An autosampler's arm is an open-topped channel with a turning lead screw inside. This piece runs in the channel, is driven by the screw's nut, and pulls the needle carriage along above it.

Heights are from the channel's middle line.
- Channel: hard-anodised aluminium, 17 mm wide inside, floor at -9.5. A groove 5 mm high and 3 mm deep runs along each wall at height 0.
- Screw: 9.5 mm, axis at -1.5. Nut: loose block 14 long, 12.5 wide, 15 high, upright corners of 3.2 mm radius.
- Carriage: at home it starts 19 mm ahead of the rear stop; rests at +12.4, with a keyway 12 wide and 1.5 deep cut up from +10.9. Two M4 screws come down 25 and 50 mm ahead of that stop.
- Stops 210 mm apart; travel 153 mm plus 1 mm overrun at each end.
- An M3 steel sensor target in the rear end, 5.5 mm right of centre as seen from the front, at +10.
- Drive force: 60 N, peaks of 120 N. Runs dry.
- Yearly need: 150.

The stops fix the length: 210 - 153 - 2 = 55 mm. Using all of it gives the longest guidance.

Acetal runs dry on hard anodising, and milling suits 150 a year. Two tongues fill the grooves with 0.05 mm of play on each face, while the body stands 0.2 mm clear of the walls, so only the tongues guide.

The piece is a saddle, open below. It drops over the screw with the nut already on, and the nut sits in a pocket that traps it endwise and against turning. The pocket has 0.3 mm of room above the nut, so the screw isn't forced to follow the slider's height.

On top, a key 11.94 mm wide fits the 12 mm keyway and keeps the carriage square. Screw threads cut in acetal would creep, so two 5 mm holes take brass M4 inserts. They lie clear of the nut's pocket, one on each side. The front end has a 0.4 mm lead-in for entering the channel.

The part in OpenSCAD (millimetres):

```openscad
// Y slider. A saddle over the screw that traps the nut; its tongues run in the channel's grooves.
//
// Drawn at home, 1 mm ahead of the rear stop, which lies at x = -7. x points ahead, y to the right as seen from the front, and z = 0 is the channel's middle line.

$fn = 96;
EPS = 0.01;

UP = [0, 0, 0];  // turns that point a hole's mouth
REAR = [0, -90, 0];

function pair(half, middle = 0) = [middle - half, middle + half];
function grown(span, by) = [span[0] - by, span[1] + by];

M3 = 3;
M3_PITCH = 0.5;
LEAD_IN = 0.4;
Y_TRAVEL = 153;
OVERTRAVEL = 1;
Y_SCREW_D = 9.5;
TARGET_L = 6;
SLIDE_PLAY = 0.05;
WAY_W = 5;
WAY_DEPTH = 3;
Y_SCREW_Z = -1.5;
Y_SENSOR = [5.5, 10];
ARM_ROOT = -7;
ARM_END = 214;
ARM_HALF = 22.5;
CHANNEL_H = 25;
CHANNEL_INSIDE = 8.5;
CHANNEL_FLOOR = 3;
TONGUE_X = 203;
SLIDER_X = [ARM_ROOT + OVERTRAVEL, TONGUE_X - Y_TRAVEL - OVERTRAVEL];
SLIDER_TOP = 12.4;
SLIDER_BOLT_X = [18, 43];
Y_NUT_X = 30;
Y_NUT_SIZE = [14, 12.6, 15];
NUT_CORNER = 3.2;

// the slider's top is a key in the Y carriage, with two brass inserts
KEY_HALF = 6;
KEY_H = 1.5;
KEY_START = 8;
KEY_PLAY = 0.03;
INSERT_D = 5;

bottom = CHANNEL_FLOOR - CHANNEL_H / 2 + 0.3;
gap = Y_SCREW_D / 2 + 0.5;


module block(xs, ys, zs) {
    translate([xs[0], ys[0], zs[0]])
        cube([xs[1] - xs[0], ys[1] - ys[0], zs[1] - zs[0]]);
}

// A block with round upright edges.
module rounded_block(xs, ys, zs, r) {
    translate([xs[0], ys[0], zs[0]])
        linear_extrude(zs[1] - zs[0])
            offset(r = r) offset(delta = -r)
                square([xs[1] - xs[0], ys[1] - ys[0]]);
}

// A bar as long as the slider, chamfered around its front end.
module bar(ys, zs) {
    hull() {
        block([SLIDER_X[0], SLIDER_X[1] - LEAD_IN], ys, zs);
        block(SLIDER_X, grown(ys, -LEAD_IN), grown(zs, -LEAD_IN));
    }
}

// Chamfers the edges of a pocket that opens at the front end.
module lead_in(ys, zs) {
    front = SLIDER_X[1];
    hull() {
        block([front - LEAD_IN - EPS, front + EPS], grown(ys, -EPS), grown(zs, -EPS));
        block([front + EPS, front + 2 * EPS], grown(ys, LEAD_IN + EPS), grown(zs, LEAD_IN + EPS));
    }
}

// A hole into a face that looks along way.
module hole(point, way, d, depth) {
    translate(point) rotate(way) translate([0, 0, -depth])
        cylinder(d = d, h = depth + EPS);
}

// A blind thread, with the tap drill some pitches deeper.
module tapped(point, way, size, depth, pitch, run_out = 3) {
    hole(point, way, size, depth);
    hole(point, way, size - pitch, depth + run_out * pitch);
}

module screw_channel() {
    ys = pair(gap);
    zs = [bottom - 2 * EPS, Y_SCREW_Z + gap];
    block(grown(SLIDER_X, EPS), ys, zs);
    lead_in(ys, zs);
}

module nut_pocket() {
    rounded_block(
        pair(Y_NUT_SIZE[0] / 2, Y_NUT_X),
        pair(Y_NUT_SIZE[1] / 2),
        [bottom - EPS, Y_SCREW_Z + Y_NUT_SIZE[2] / 2 + 0.3],
        NUT_CORNER
    );
}

module beside_key() {
    ys = [KEY_HALF - KEY_PLAY, ARM_HALF];
    zs = [SLIDER_TOP - KEY_H - 0.3, SLIDER_TOP + 2 * EPS];
    rounded_block([KEY_START, ARM_END], ys, zs, NUT_CORNER);
    lead_in(ys, zs);
}

module slider() {
    difference() {
        union() {
            bar(pair(CHANNEL_INSIDE - 0.2), [bottom, SLIDER_TOP]);
            bar(pair(CHANNEL_INSIDE + WAY_DEPTH - SLIDE_PLAY), pair(WAY_W / 2 - SLIDE_PLAY));
        }
        screw_channel();
        nut_pocket();
        for (side = [0, 1])
            mirror([0, side, 0]) beside_key();
        for (x = SLIDER_BOLT_X)
            hole([x, 0, SLIDER_TOP], UP, INSERT_D, SLIDER_TOP - Y_SCREW_Z - gap + EPS);
        // takes the sensor's steel target
        tapped([SLIDER_X[0], Y_SENSOR[0], Y_SENSOR[1]], REAR, M3, TARGET_L + 0.8, M3_PITCH);
    }
}

slider();
```
